Datum: a robot's wrist centre, z outward along the tilt axis.

- Job: a fixed stub that supports the free end of the tilting wrist head, and carries a drive shaft through its own middle.
- Fork cheek: bore Ø56 from z = 53 to 62, outer face at 62, sunk 2 deep in a Ø82 recess, six M4 threads on a 68 circle.
- In the head: a bearing of bore 50 at z = 42 to 49, and inboard of it a lip seal for a Ø48 shaft at 33 to 41. Both are fitted before the sleeve goes in from outside.
- The reducer on the other side locates the head along z; this side must leave it free.
- Drive shaft: two 15 × 28 × 7 bearings at z = 32 to 39 and 59 to 66, and an 18 × 26 × 4 seal at z = 40 to 44, which runs on a Ø18 spacer between their inner rings. Up to 4200 rpm.
- Radial load up to 280 N standing, when the tilt axis is upright and the payload tips the head; allow three times that.
- Grease inside, and it has to come out for service. 300 a year.

The loads are small; what matters is that three bearing seats and a seal track share one axis. I turn the sleeve from C45 and grind those four surfaces in one holding. Aluminium would wear under the lip.

It goes in from outside, past the bearing first and then the seal, so the diameters step down inward. The Ø48 track passes through the 50 mm bearing with 1 mm to spare, and a 20° cone 2 mm long opens the lip. The bearing's inner ring slides on a Ø49.98 journal. The shoulder behind it starts at z = 49.5, which leaves 0.5 mm of float, so the reducer alone locates the head.

Inside, a 20 mm land separates the shaft's two bearings, with the small seal let into its inner end. That seal's rubber is up to 0.3 mm larger than its Ø26 seat, and a square mouth would shave it as the seal is pressed in. So the seat opens at z = 39 with a 15° cone, 1 mm long and Ø26.5 at its wide end; the seal keeps its full 4 mm of seat, and the bearing 0.7 mm of shoulder. A Ø80 flange, 4 thick, takes the six screws. Two M4 threads between them jack the sleeve out of its close pilot.

CAD program (FreeCAD, mm):

```python
"""Bearing sleeve."""

import math
import FreeCAD as App
import Part
from FreeCAD import Vector

ORIGIN = (0, 0)
LEAD = 0.5  # lead-in of bores and spigots
PILOT_PLAY = 0.04  # comes off the spigot
BEARING_PLAY = 0.02
CLEARANCE = {3: 3.4, 4: 4.5, 5: 5.5, 6: 6.6, 8: 9, 10: 11}
GAP_FAR = 53
MOTOR_SEAT_Y = 62
SUPPORT_BEARING, SUPPORT_Y, SUPPORT_FLOAT = (50, 65, 7), 42, 0.5  # 6810
CROSS_BEARING, CROSS_BEARING_Y = (15, 28, 7), (32, 59)  # 6902
HEAD_SEAL = (48, 62, 8)
HEAD_SEAL_LEAD = (2, 20)
CROSS_SEAL = (18, 26, 4)  # runs on the spacer
CROSS_SEAL_LEAD = (1, 15)  # depth and angle of the cone that eases its rubber into the seat
SLEEVE_PILOT, SLEEVE_FLANGE_D, SLEEVE_CIRCLE, SLEEVE_END = 56, 80, 68, 66


def polar(r, angle, at=ORIGIN):
    return at[0] + r * math.cos(math.radians(angle)), at[1] + r * math.sin(math.radians(angle))


def circle(d, count, at=ORIGIN, start=0.0):
    return [polar(d / 2, start + 360 * k / count, at) for k in range(count)]


def spun(profile):
    """A profile of (radius, height) turned about the Z axis."""
    points = [Vector(r, 0, z) for r, z in profile]
    face = Part.Face(Part.makePolygon(points + points[:1]))
    return face.revolve(Vector(0, 0, 0), Vector(0, 0, 1), 360)


def drilled(points, d):
    """Holes through the flange."""
    return [Part.makeCylinder(d / 2, SLEEVE_END - MOTOR_SEAT_Y + 2, Vector(x, y, MOTOR_SEAT_Y - 1)) for x, y in points]


SLEEVE_SCREWS = circle(SLEEVE_CIRCLE, 6)


def turned(section):
    return spun([*section[0], *section[1]])


def shell(*corners):
    """Steps (diameter, from, to) as the corners of a half section."""
    return [(d / 2, z) for d, start, end in corners for z in (start, end)]


CROSS_IN, CROSS_OUT = CROSS_BEARING_Y
SUPPORT_JOURNAL, SUPPORT_END = SUPPORT_BEARING[0] - BEARING_PLAY, SUPPORT_Y + SUPPORT_BEARING[2] + SUPPORT_FLOAT  # the reducer on the other side alone locates the head
CROSS_SEAT, CROSS_LAND, CROSS_SEAL_END = CROSS_BEARING[1] + BEARING_PLAY / 2, CROSS_IN + CROSS_BEARING[2], CROSS_IN + CROSS_BEARING[2] + CROSS_SEAL[2] + 1
JOURNAL_Y, SEAL_CONE = SUPPORT_Y - LEAD, HEAD_SEAL_LEAD[0] * math.tan(math.radians(HEAD_SEAL_LEAD[1]))
CROSS_SEAL_CONE = CROSS_SEAL_LEAD[0] * math.tan(math.radians(CROSS_SEAL_LEAD[1]))
SLEEVE_SECTION = (
    [(HEAD_SEAL[0] / 2 - SEAL_CONE, CROSS_IN), *shell((HEAD_SEAL[0], CROSS_IN + HEAD_SEAL_LEAD[0], JOURNAL_Y)), (SUPPORT_BEARING[0] / 2 - LEAD, JOURNAL_Y),
     *shell((SUPPORT_JOURNAL, JOURNAL_Y + LEAD, SUPPORT_END), (54, SUPPORT_END, GAP_FAR), (SLEEVE_PILOT - PILOT_PLAY, GAP_FAR, MOTOR_SEAT_Y), (SLEEVE_FLANGE_D, MOTOR_SEAT_Y, SLEEVE_END))],
    [(CROSS_BEARING[1] / 2 + LEAD, SLEEVE_END), *shell((CROSS_SEAT, SLEEVE_END - LEAD, CROSS_OUT), (24, CROSS_OUT, CROSS_SEAL_END), (CROSS_SEAL[1], CROSS_SEAL_END, CROSS_LAND + CROSS_SEAL_LEAD[0])),
     (CROSS_SEAL[1] / 2 + CROSS_SEAL_CONE, CROSS_LAND), *shell((CROSS_SEAT, CROSS_LAND, CROSS_IN + LEAD)),
     (CROSS_BEARING[1] / 2 + LEAD, CROSS_IN)],
)
SLEEVE_HOLES = drilled(SLEEVE_SCREWS, CLEARANCE[4])  # sleeve screws
SLEEVE_JACKS = drilled(circle(SLEEVE_CIRCLE, 2, ORIGIN, 90), 4)  # jacking holes

sleeve = turned(SLEEVE_SECTION)
for hole in SLEEVE_HOLES + SLEEVE_JACKS:
    sleeve = sleeve.cut(hole)

result = sleeve
Part.show(result)
```
